Please lay out the sheet that ends the stator pack of a two-phase stepper motor. Its outline will serve the whole pack, 126 sheets in 63 mm, each turned a quarter turn from the last. Positions are from the shaft axis.

- Rotor: 36.45 across, 50 teeth, air gap 0.075.
- Coils: eight, each 18 turns of 0.84 wire, laid by a needle from the bore.
- Next sheet: eight pegs 1.52 across and 0.25 high, at (28, 12.5), (12.5, 28) and their quarter turns, which this sheet must take without passing any on.
- Screws: four M3 through the pack at (26.5, 17) and quarter turns.
- Frame: 60 square; M4 screw heads on a 50 square need room at the corners.

The pack holds 3 N m with 5 A in each phase and little cogging. One per motor, 20,000 a year.

The field alternates, so the sheet is 0.5 mm M400-50A, stamped in the same progressive die as the rest of the pack. Only the peg stations differ: here they pierce eight 1.5 holes right through. These grip the last pegs, and nothing sticks out to catch the next pack.

Eight poles stand 45 degrees apart, or 6.25 rotor teeth, which gives the quarter-tooth shift between two phases. Each has six teeth at 6.9 degrees, not the rotor's 7.2. Neighbouring teeth then differ by 15 electrical degrees, and the fourth harmonic, which makes most of the cogging, cancels over the six. The slot mouths are 2.6 wide for this: mouths of 2.2 would leave the two end teeth of each pole 0.95 wide against 0.75 for the rest, with their middles 7.2 degrees from their neighbours', and about 30% of what six teeth at 7.2 would give would remain. At 2.6 all six teeth are alike and 6.9 degrees apart.

The necks are 6.8 wide. Their flux splits two ways into a yoke 3.1 thick at the flats. Corners cut back 10 each way clear the M4 heads and still leave 3.0 of yoke. The 2.6 slot mouths also let the needle in. A notch 0.5 deep in one corner shows each sheet's quarter turn.

The model, in FreeCAD:

```python
"""Stator end sheet."""

import math
import FreeCAD as App
import Part
from FreeCAD import Vector

FRAME = 60.0
RECESS, RECESS_R, LOBE_R = 10.0, 4.0, 2.0
SCREW_OUT, SCREW_SIDE = 26.5, 17.0  # eight screw holes, one in each lobe; the pack's four screws take every second one
M3_CLEAR = 3.4
SHEET_T = 0.5
POLES, POLE_TEETH, TOOTH_PITCH = 8, 6, 6.9
BORE_D = 36.6
NECK_W, SHOE_BACK, YOKE_IN = 6.8, 20.6, 26.9  # pole neck, from the shoe to the yoke
SLOT_MOUTH, SLOT_R, YOKE_R = 2.6, 0.8, 10.0  # this mouth makes a pole's end teeth like the rest
STATOR_GAP = (1.5, 1.0, 0.8)  # tooth gap: mouth, floor, depth
MARK_R, MARK_DEPTH = 1.5, 0.5  # index notch in one recess
PEG_D = 1.5  # half-sheared interlocks
STATOR_PEG = (28.0, 12.5)

Z = Vector(0, 0, 1)


def polar(r, degrees):
    return r * math.cos(math.radians(degrees)), r * math.sin(math.radians(degrees))


def turned(point, degrees):
    return polar(math.hypot(*point[:2]), math.degrees(math.atan2(point[1], point[0])) + degrees)


def quarters(point):
    return [turned(point, 90 * k) for k in range(4)]


POLE_ANGLE = 360 / POLES
TIE_PLACES = quarters((SCREW_OUT, SCREW_SIDE))
COVER_PLACES = quarters((SCREW_OUT, -SCREW_SIDE))
STATOR_PEG_PLACES = quarters(STATOR_PEG) + quarters(STATOR_PEG[::-1])
STATOR_GAP_ANGLES = [POLE_ANGLE * p + TOOTH_PITCH * (k - (POLE_TEETH - 2) / 2) for p in range(POLES) for k in range(POLE_TEETH - 1)]
MARK_PLACE = polar(math.sqrt(2) * (FRAME / 2 - RECESS + RECESS_R) - RECESS_R + MARK_R - MARK_DEPTH, 45)


def upright_edges(shape):
    return [e for e in shape.Edges if e.BoundBox.ZLength > SHEET_T / 2]


def prism_cutter(corners):
    """A polygon cutter, standing 1 mm out of both sides of the sheet."""
    points = [Vector(x, y, -1) for x, y in corners]
    return Part.Face(Part.makePolygon(points + points[:1])).extrude(Z * (SHEET_T + 2))


def round_cutter(radius, place=(0, 0)):
    return Part.makeCylinder(radius, SHEET_T + 2, Vector(place[0], place[1], -1))


def body():
    """The square with four recessed corners."""
    half = FRAME / 2
    arm = half - RECESS
    shape = Part.makeBox(2 * half, 2 * arm, SHEET_T, Vector(-half, -arm, 0))
    shape = shape.fuse(Part.makeBox(2 * arm, 2 * half, SHEET_T, Vector(-arm, -half, 0))).removeSplitter()

    def reach(edge):
        return max(abs(edge.CenterOfMass.x), abs(edge.CenterOfMass.y))

    shape = shape.makeFillet(RECESS_R, [e for e in upright_edges(shape) if reach(e) < half - 0.01])
    return shape.makeFillet(LOBE_R, [e for e in upright_edges(shape) if reach(e) > half - 0.01])


def slot_corners():
    """A winding slot about the x axis: shoe, neck and yoke of the pole below it, and the same above."""
    half = POLE_ANGLE / 2
    side = NECK_W / 2
    shoe = turned((SHOE_BACK, side), -half)
    yoke = turned((YOKE_IN, side), -half)
    return [shoe, yoke, (YOKE_IN / math.cos(math.radians(half)), 0), (yoke[0], -yoke[1]), (shoe[0], -shoe[1])]


def slot_cutter():
    def corners(shape):
        return sorted(upright_edges(shape), key=lambda e: e.CenterOfMass.x)

    slot = prism_cutter(slot_corners())
    slot = slot.makeFillet(SLOT_R, corners(slot)[:-1])
    return slot.makeFillet(YOKE_R, corners(slot)[-1:])


def gap_corners(radius, gap):
    """A tooth gap on the x axis, sunk outward from that radius."""
    mouth, floor, depth = gap
    side = [(radius - 0.5, mouth / 2), (radius - 0.1, mouth / 2), (radius + depth, floor / 2)]
    return [(x, -y) for x, y in side] + side[::-1]


sheet = body().cut(round_cutter(BORE_D / 2))

slot = slot_cutter()
mouth_start = BORE_D / 2 - 1
mouth = Part.makeBox(SHOE_BACK + 1 - mouth_start, SLOT_MOUTH, SHEET_T + 2, Vector(mouth_start, -SLOT_MOUTH / 2, -1))
slot_angles = [POLE_ANGLE * (p + 0.5) for p in range(POLES)]
sheet = sheet.cut([slot.rotated(Vector(), Z, a) for a in slot_angles])
sheet = sheet.cut([mouth.rotated(Vector(), Z, a) for a in slot_angles])

gap = prism_cutter(gap_corners(BORE_D / 2, STATOR_GAP))
sheet = sheet.cut([gap.rotated(Vector(), Z, a) for a in STATOR_GAP_ANGLES])

holes = [round_cutter(M3_CLEAR / 2, p) for p in TIE_PLACES + COVER_PLACES]
holes.append(round_cutter(MARK_R, MARK_PLACE))
holes += [round_cutter(PEG_D / 2, p) for p in STATOR_PEG_PLACES]
sheet = sheet.cut(holes)

result = sheet
Part.show(result)
```
